Two of these pins hold a door latch together and serve as pivots, one for the catch and one for the pawl, so 600,000 are needed a year. Measured from the door face, each passes a 2.66 mm plate with a 9 mm hole countersunk to 12 mm at 90°, a turning claw 4.76 mm thick with a 9 mm bore from 3.6 mm up, a loose 1.9 mm tie plate between the pins, with an 8.1 mm hole, whose underside must be held at 9.3 mm, and plastic and steel levers with 8.2 mm bores from 26.2 mm up. It ends in a 1.9 mm plate with a 4.6 mm hole, whose underside must stay at 33.1 mm. Nothing may stand proud of the door face. In a crash the claw pushes sideways with up to 7.6 kN; in use it swings under grease, in road damp.

The pin must be a hard bearing, a spacer for two plates and a permanent fastener. One stepped piece does all three: a flush countersunk head, an 8.85 mm journal up to 9.3 mm, an 8 mm shank up to 33.1 mm and a 4.5 mm tail. Each shoulder seats a plate, so the claw's room doesn't depend on how hard the tail is riveted.

The tie plate can't support the pin in every direction, so I count only the outer plates. The far one takes 1.08 kN, which bends the 8 mm shank with 27 Nm, or 530 MPa, at 9.3 mm.

I choose 16MnCr5, cold headed and case-hardened where claw and levers run. The journal is ground, since it sets the claw's play of 0.15 mm. The tail stays soft, so that it can be spun to a 5.6 mm head without cracking. Zinc plating is baked afterwards because of the hard case.

The model, in FreeCAD:

```python
"""Pivot pin. Countersunk in the face plate and spun over the back plate; its shoulders set the room for catch and levers."""

import FreeCAD as App
import Part
from FreeCAD import Vector

gauge = 1.9
sub_z = 9.3
hat_z = 33.1
top_z = hat_z + gauge
pin_head_d = 12
journal_d = 8.85
shank_d = 8
tail_d = 4.5
spun_d, spun_h = 5.6, 1

pin_profile = [(0, 0), (pin_head_d / 2, 0), (journal_d / 2, (pin_head_d - journal_d) / 2), (journal_d / 2, sub_z),
               (shank_d / 2, sub_z), (shank_d / 2, hat_z), (tail_d / 2, hat_z), (tail_d / 2, top_z)]

r = spun_d / 2
spun_profile = [(r, top_z), (r, top_z + spun_h - 0.4), (r - 0.4, top_z + spun_h), (0, top_z + spun_h)]

points = [Vector(x, 0, z) for x, z in pin_profile + spun_profile]
profile = Part.Face(Part.makePolygon(points + points[:1]))
result = profile.revolve(Vector(0, 0, 0), Vector(0, 0, 1), 360)

Part.show(result)
```
